- Fits a 39.9 mm shaft into the end of a conveyor screw's pipe, so that the shaft can be drawn out again. Every pipe end needs one: 480 a year.
- Pipe: 60 mm outside, its end bored 50 H8 for 140 mm, with a 3 mm bevel at the mouth. Two 14 mm holes for plug welds, opposite each other, go through its wall 90 mm from the mouth, square to the cross bolts.
- Shaft: slides in from the mouth. Two M12 bolts cross pipe, part and shaft in one plane, 60 and 120 mm from the mouth.
- Torque: 456 N m rated and 1,000 N m at a start, in both directions.
- Bending: up to 1.06 kN m beside the middle bearing, from 8.5 kN spread over two 2 m spans (4.25 kN x 2 m / 8).
- Shafts at both ends of a pipe must run true to each other after the screw is welded.
- Surroundings: sand and grain, up to 60 °C.

Bending asks for length. Over the full 140 mm the shaft presses on the bore with at most 6 x 1,060 N m / (40 mm x 140² mm²) = 8 N/mm². Half the length would make that four times as much.

The bush is turned from S235 tube, which welds readily to the pipe. Its outside is 50.07 mm, a press fit in the 50 mm seat, so the whole length bears and not just the weld. A 3 mm bevel at the mouth meets the pipe's own bevel and forms a vee for the weld. The other edges have 1 mm chamfers to help pressing in and entering the shaft.

Welding draws the bore out of true. It is therefore brought to 40 mm, and the two 12.5 mm cross holes are drilled, only afterwards.

If one bolt took the whole starting torque, it would press on bush and pipe, 10 mm together, with 1,000 N m / (50 x 10 x 12 mm³) = 167 N/mm², below yield.

The part in build123d (millimetres):

```python
"""Pipe bush. Pressed into the pipe, so that its whole length takes the bending; then welded round the mouth and through two plug holes."""

from build123d import *

PIPE_D = 60
BUSH_SEAT_D, BUSH_L = 50, 140  # bored H8 in each pipe end
BUSH_D, BUSH_CHAMFER = BUSH_SEAT_D + 0.07, 1  # t7, pressed in
WELD_BEVEL = 3  # on pipe and bush, a vee round the mouth
CROSS_HOLE_D = 12.5
CROSS_HOLES = (60, 120)  # from each pipe end
SHAFT_D = 40


def cross_holes(heights):
    """Coupling bolt holes, to extrude along X."""
    with BuildSketch(Plane.YZ) as holes:
        with Locations(*[(0, z) for z in heights]):
            Circle(CROSS_HOLE_D / 2)
    return holes.sketch


holes = cross_holes(CROSS_HOLES)
with BuildPart() as bush:
    with BuildSketch():
        Circle(BUSH_D / 2)
        Circle(SHAFT_D / 2, mode=Mode.SUBTRACT)
    extrude(amount=BUSH_L)
    mouth, inner_end = bush.edges().filter_by(GeomType.CIRCLE).group_by(Axis.Z)
    chamfer([*inner_end, mouth.sort_by(SortBy.RADIUS)[0]], BUSH_CHAMFER)
    chamfer(bush.edges().filter_by(GeomType.CIRCLE).group_by(Axis.Z)[0].sort_by(SortBy.RADIUS)[-1], WELD_BEVEL)
    extrude(holes, amount=PIPE_D, both=True, mode=Mode.SUBTRACT)

result = bush.part
```
